Please design the bottom side rail of a small field rover's frame. It runs fore and aft for 360 mm. Measure from its middle, x forward.

- Posts 20 mm square stand on its top face, centred at x = ±170. An M5 screw from below pulls each one down.
- Cross rails 20 mm wide butt against its inner face at the same x.
- A 6 mm floor panel enters the inner face at mid-height, 4.5 mm deep.
- A side plate's 6 mm edge enters the top face 4.5 mm deep, from x = 28 to 138. Two 2.9 × 25 screws from below hold it at x = 42 and 106.
- Corner plates underneath take M4 screws 20 and 35 mm inward from each post's centre.

Half the rover's weight, 67 N, arrives through the side plate. It works outdoors among dew and dust. We need 10 a year and have a saw and a drill, but no mill.

Two panels have to sit in grooves along the rail, and we cannot mill grooves. Extruded 20 × 20 mm profile in 6063-T6 already has a 6.2 mm slot in every face, 6 mm deep, which takes both 6 mm panels. It also matches the 20 mm posts and cross rails.

The work left is one saw cut at each end and four drilled holes. Those at x = ±170 are 5.5 mm, for the M5 screws into the posts. Those at 42 and 106 are 3.4 mm, for the side plate's screws. These screws' heads go up into the lower slot and rest on its floor. Only 8 mm of metal then lies between the slots, so a 25 mm screw still reaches 15.5 mm into the plate.

The corner plates need no holes at all: their M4 screws go into nuts that slide along the lower slot.

The part in build123d (millimetres):

```python
"""Long rail."""

from build123d import *

CLEAR = {2.2: 2.6, 2.9: 3.4, 3: 3.4, 4: 4.5, 5: 5.5, 8: 8.4}
PROFILE, SLOT_W, SLOT_LIP, SLOT_FLOOR, CORE_D = 20, 6.2, 1.6, 4, 4.2
FRAME_L = 360
POST_X = (FRAME_L - PROFILE) / 2
PLATE_SCREWS = (42, 106)  # through the rails into the side plate's edges
ADD, CUT = Mode.ADD, Mode.SUBTRACT
HERE, MIDDLE = Location(), [(0, 0)]
SKETCH_ON = {"z": Plane.XY, "x": Plane.YZ, "y": Plane.XZ}


def level(axis, at):
    """The sketch plane across an axis: its coordinates are x, y or y, z or x, z."""
    return SKETCH_ON[axis].offset(-at if axis == "y" else at)


def boss(d, lo, hi, spots=MIDDLE, axis="z", mode=ADD, at=HERE):
    with Locations(*[at * level(axis, (lo + hi) / 2).location * Pos(*spot) for spot in spots]):
        Cylinder(d / 2, abs(hi - lo), mode=mode)


def holes(d, lo, hi, spots=MIDDLE, axis="z", at=HERE):
    boss(d, lo, hi, spots, axis, CUT, at)


def pad(sketch, lo, hi, axis="z", mode=ADD, at=HERE):
    """Extrudes a sketch, or a list of corners, along an axis."""
    shape = Face(Wire.make_polygon(sketch)) if isinstance(sketch, list) else sketch
    plane = Plane(at * level(axis, (lo + hi) / 2 + abs(hi - lo) * (0.5 if axis == "y" else -0.5)).location)
    extrude(plane * shape, amount=abs(hi - lo), dir=plane.z_dir, mode=mode)


def profile_corners():
    """Outline of the 20 x 20 profile."""
    half, lip = PROFILE / 2, PROFILE / 2 - SLOT_LIP
    side = [(half - 0.3, half - 0.3), (half - 1, half), (SLOT_W / 2, half), (SLOT_W / 2, lip), (5.5, lip), (5.5, 6.6), (2.9, SLOT_FLOOR)]
    side += [(-x, y) for x, y in side[:0:-1]]
    return [corner for turn in (lambda x, y: (x, y), lambda x, y: (-y, x), lambda x, y: (-x, -y), lambda x, y: (y, -x)) for corner in (turn(*p) for p in side)]


def profile(length):
    pad(profile_corners(), -length / 2, length / 2, "x")
    holes(CORE_D, -length / 2, length / 2, axis="x")


with BuildPart() as rail:
    profile(FRAME_L)
    holes(CLEAR[5], -PROFILE / 2, PROFILE / 2, [(-POST_X, 0), (POST_X, 0)])
    holes(CLEAR[2.9], -PROFILE / 2, PROFILE / 2, [(x, 0) for x in PLATE_SCREWS])

result = rail.part
```
